Two braces cross at right angles under a guitar's 2.8 mm soundboard and stop the bridge from rocking it out of shape. Design the one that is glued on first. Datum: the crossing point on the soundboard's underside; measure along the brace.

- The second brace, 7 mm wide and 14 mm high, crosses here at the same level and is lowered on afterwards, from the open side. A 3 mm strip is then glued over the crossing.
- Toward the tail, the lining's inner face is at 199 mm and the side at 204 mm.
- Toward the neck, they are at 132 and 143 mm, and the side runs at only 27° to the brace. Linings may be notched up to 4 mm deep.

Without help from the soundboard, the brace would carry 4.3 N m near the bridge and 2.4 N m at the crossing, permanently. Keep it light. 2,000 a year.

Spruce, grain lengthwise, gives the most stiffness for its mass. The bar is routed from strip, 7 mm wide and 14 mm high like its partner. Alone it would see 4,300 / (7 x 14² / 6) = 19 MPa near the bridge.

It is 338 mm long, 202.5 mm of it toward the tail and 135.5 toward the neck. The neck end stops 8 mm short along its axis, because the oblique side would otherwise meet its corner. Both ends thin to tongues 3 mm high, which seat in the linings.

The notch for the partner is 7.2 mm wide and 7 mm deep. It opens downward, away from the soundboard, so the partner can be lowered in and this brace keeps its glue face unbroken. The half left there would see 2,400 / (7 x 7² / 6) = 42 MPa alone, too much for a permanent load. It relies on the soundboard and the glued strip.

The model, in OpenSCAD:

```openscad
// First X brace. Origin at mid-length on the glue face, +x toward the tail; the crossing, the brief's datum, is at x = -33.5.

$fn = 240;

brace_end = 3;
brace_tongue = 11;
brace_run = 45;
x_brace = [338, 7, 14];
x_lap = -33.5;
lap_w = 7.2;
eps = 0.01;

// A bar hanging from its glue face, tapered at both ends; its edges are left square
module brace(length, width, height) {
    half = length / 2;
    run = min(brace_run, length / 3);
    tongue = brace_tongue * run / brace_run;

    // The scoop leaves the tongue tangentially and ends at full height
    dx = run - tongue;
    dz = height - brace_end;
    r = (dx * dx + dz * dz) / (2 * dz);
    sweep = atan2(dx, r - dz);
    steps = ceil($fn * sweep / 360);

    side = concat(
        [[half, 0], [half, -brace_end]],
        [for (i = [0 : steps])
            let (a = sweep * i / steps)
            [half - tongue - r * sin(a), -brace_end - r * (1 - cos(a))]]
    );
    other_side = [for (i = [len(side) - 1 : -1 : 0]) [-side[i][0], side[i][1]]];

    rotate([90, 0, 0])
        linear_extrude(height = width, center = true)
            polygon(concat(side, other_side));
}

lap_z = -x_brace[2];

width = x_brace[1];
height = x_brace[2];

module lap() {
    translate([x_lap, 0, lap_z])
        cube([lap_w, width + 2 * eps, height], center = true);
}

difference() {
    brace(x_brace[0], width, height);
    lap();
}
```
